The user holds an SC plug (IEC 61754-4) by this outer part: pushing it must push the plug home, and pulling it must first free the adapter's two side hooks, whose teeth rest 2.8 mm from the axis behind 3.4 mm ridges. From the plug's front, the adapter takes a body 8.89 to 8.99 by 7.29 to 7.39 mm with a 1.8 mm wide key, and its hooks need side lanes 5.5 mm wide, their teeth the middle 4.1 mm; the inner housing is 5.9 by 5.8 mm, with the ridges ending square at 5.8 mm, up to a shoulder at 10.5 mm, then 6.8 by 5.8 mm to 18.5 mm, with side barbs 2.5 mm high that end square at 9.8 mm, 3.4 mm from the axis, and free tracks behind them to 13.5 mm. A 6 mm round boot follows, the air is ordinary room air, the material must be flame-retardant, and 1,000,000 are needed a year.

Sliding is the release, so the stroke comes first. An inner step 2.0 mm ahead of the housing's shoulder lets the sleeve slide back that far. Ramps in the side lanes rise from 3.5 to 4.4 mm and lift the hooks by 0.9 mm, so the teeth reach 3.7 mm and clear the ridges by 0.3 mm. They leave over front bridges sunk to 3.55 mm.

For pushing, a lug inside a tongue on each side bears on a barb. The lugs overlap the barbs by 0.35 mm, and the 6.4 mm long tongues bend out once as the sleeve snaps on.

The bridges are only about 0.43 mm thick, so I mould the sleeve in flame-retardant PA6, which fills them and lets the tongues flex. It swells in room air, so the section is moulded at 8.9 by 7.3 mm; draft takes the edges down to 7.22 mm, slightly under the standard's height. Six ribs and a rear collar give the fingers grip.

The model, in CadQuery:

```python
"""SC sleeve."""

from math import radians, tan
import cadquery as cq

DRAFT = 0.5
EDGE = 0.2
SC_W, SC_H, SC_R, SC_L, SC_LEAD_L, SC_LEAD = 8.9, 7.3, 0.6, 25.5, 1.6, 0.75
SC_KEY_Z, SC_KEY_L, SC_KEY_W, SC_KEY_H = 7.3, 5.0, 1.8, 0.9
SC_TAPER_FROM, SC_GRIP_FROM, SC_COLLAR_FROM, SC_WAIST_W = 12, 15.3, 21.3, 8.3
SC_RIBS, SC_RIB_PITCH, SC_RIB_W, SC_RIB_H = 6, 1.0, 0.8, 0.2
SC_WINDOW_FROM, SC_WINDOW_TO, SC_WINDOW_H, SC_CHANNEL_H = 2.4, 9.8, 4.1, 5.5
SC_RAMP = [(0, 3.6), (1.6, 4.4), (4.0, 4.4), (5.6, 3.5), (8.0, 3.5)]  # (z, x); it lifts the adapter's hooks by 0.9
SC_BRIDGE = 3.55  # x of the bridge between the ramps, 0.15 under a lifted hook's tooth
SC_STROKE, SC_PLAY, SC_TONGUE_H, SC_TONGUE_TO, SC_LUG, SC_LUG_L = 2.0, 0.2, 2.5, 16.2, 0.35, 1.5
SC_INNER_H = 5.8
SC_NOSE_W = 5.9
SC_INNER_W = 6.8
SC_SHOULDER = 10.5
SC_INNER_TO = 18.5
SC_BOOT_D = 6.0


def flare(length):
    """What the draft adds to a width over this length."""
    return 2 * length * tan(radians(DRAFT))


def core(*outline):
    """A round solid that is closed at both ends."""
    points = [(0, outline[0][1]), *[(d / 2, z) for d, z in outline], (0, outline[-1][1])]
    return cq.Workplane("XZ").polyline(points).close().revolve(360, (0, 0, 0), (0, 1, 0))


def side_pair(height, *outline):
    """A prism with this (z, x) outline on each side of the sleeve."""
    prism = cq.Workplane("ZX").polyline(outline).close().extrude(height / 2, both=True)
    return prism.mirror("YZ", union=True)


def sc_sleeve_room(width, end):
    """From the inner step, which ends the sleeve's stroke, to one of its ends."""
    step = SC_SHOULDER - SC_STROKE
    sections = []
    for z in (step, end):
        play = SC_PLAY + flare(abs(z - step))
        section = cq.Sketch().rect(width + play, SC_INNER_H + play).vertices().fillet(SC_R).reset()
        sections.append(section.moved(cq.Location((0, 0, z))))
    return cq.Workplane("XY").placeSketch(*sections).loft()


def sc_sleeve_rooms():
    start, d = SC_INNER_TO - SC_STROKE, SC_BOOT_D + SC_PLAY
    relief = core((SC_INNER_H, start - 1), (d, start), (d + flare(SC_L - start), SC_L))  # for the boot
    lug, foot = SC_INNER_W / 2 - SC_LUG, SC_WINDOW_TO + SC_LUG_L
    # a lug with a lead-in inside each tongue
    lugs = side_pair(SC_TONGUE_H, (0, lug), (foot - 1, lug), (foot, lug + 0.5), (0, lug + 0.5))
    rear = sc_sleeve_room(SC_INNER_W, SC_L).union(relief).cut(lugs)
    return [sc_sleeve_room(SC_NOSE_W, 0), rear]


def sc_section(z, width, height):
    """The sleeve's outline, drafted away from its middle."""
    x, y = width / 2, height / 2 - flare(width / 4)
    section = (
        cq.Sketch()
        .polygon([(x, y), (0, height / 2), (-x, y), (-x, -y), (0, -height / 2), (x, -y), (x, y)])
        .vertices("<X or >X")
        .fillet(SC_R)
        .reset()
    )
    return section.moved(cq.Location((0, 0, z)))


waist, crest, collar = (SC_WAIST_W, SC_H), (SC_WAIST_W + 2 * SC_RIB_H, SC_H + 2 * SC_RIB_H), (SC_W, SC_H + 2 * SC_RIB_H)
rib = [(0, waist), (SC_RIB_H, crest), (SC_RIB_W - SC_RIB_H, crest), (SC_RIB_W, waist)]
rows = [(0, (SC_W - 2 * SC_LEAD, SC_H)), (SC_LEAD_L, (SC_W, SC_H)), (SC_TAPER_FROM, (SC_W, SC_H)),
        *[(SC_GRIP_FROM + k * SC_RIB_PITCH + z, size) for k in range(SC_RIBS) for z, size in rib],
        (SC_COLLAR_FROM, waist), (SC_COLLAR_FROM + SC_RIB_W, collar), (SC_L - 2 * EDGE, collar), (SC_L, waist)]
sleeve = cq.Workplane("XY").placeSketch(*[sc_section(z, *size) for z, size in rows]).loft(ruled=True)

key = (
    cq.Workplane("ZX")
    .center(SC_KEY_Z, 0)
    .slot2D(SC_KEY_L, SC_KEY_W)
    .extrude(SC_H / 2 + SC_KEY_H)
    .faces(">Y")
    .edges()
    .chamfer(EDGE)
)
sleeve = sleeve.union(key)

for room in sc_sleeve_rooms():
    sleeve = sleeve.cut(room)

# channels for the adapter's hooks
sleeve = sleeve.cut(side_pair(SC_CHANNEL_H, *SC_RAMP, (SC_RAMP[-1][0], SC_W), (0, SC_W)))

# the lane of each hook's tooth runs out to the front over a sunk bridge
sleeve = sleeve.cut(
    side_pair(
        SC_WINDOW_H,
        (0, SC_BRIDGE - EDGE / 2),
        (EDGE, SC_BRIDGE),
        (SC_WINDOW_FROM - 2 * EDGE, SC_BRIDGE),
        (SC_WINDOW_FROM, SC_BRIDGE - EDGE),
        (SC_WINDOW_FROM, SC_W),
        (0, SC_W),
    )
)

# windows for the hooks' teeth; two slots leave a tongue behind each window, whose lug rides over a barb and then pushes on it
slot_l, slot_w = SC_TONGUE_TO - SC_WINDOW_FROM, (SC_WINDOW_H - SC_TONGUE_H) / 2
windows = (
    cq.Sketch()
    .push([((SC_WINDOW_FROM + SC_WINDOW_TO) / 2, 0)])
    .rect(SC_WINDOW_TO - SC_WINDOW_FROM, SC_WINDOW_H)
    .reset()
    .push([(SC_TONGUE_TO - slot_l / 2, side * (SC_WINDOW_H + SC_TONGUE_H) / 4) for side in (1, -1)])
    .slot(slot_l - slot_w, slot_w)
    .reset()
    .clean()
)
sleeve = sleeve.cut(cq.Workplane("ZY").placeSketch(windows).extrude(SC_W, both=True))

result = sleeve
```
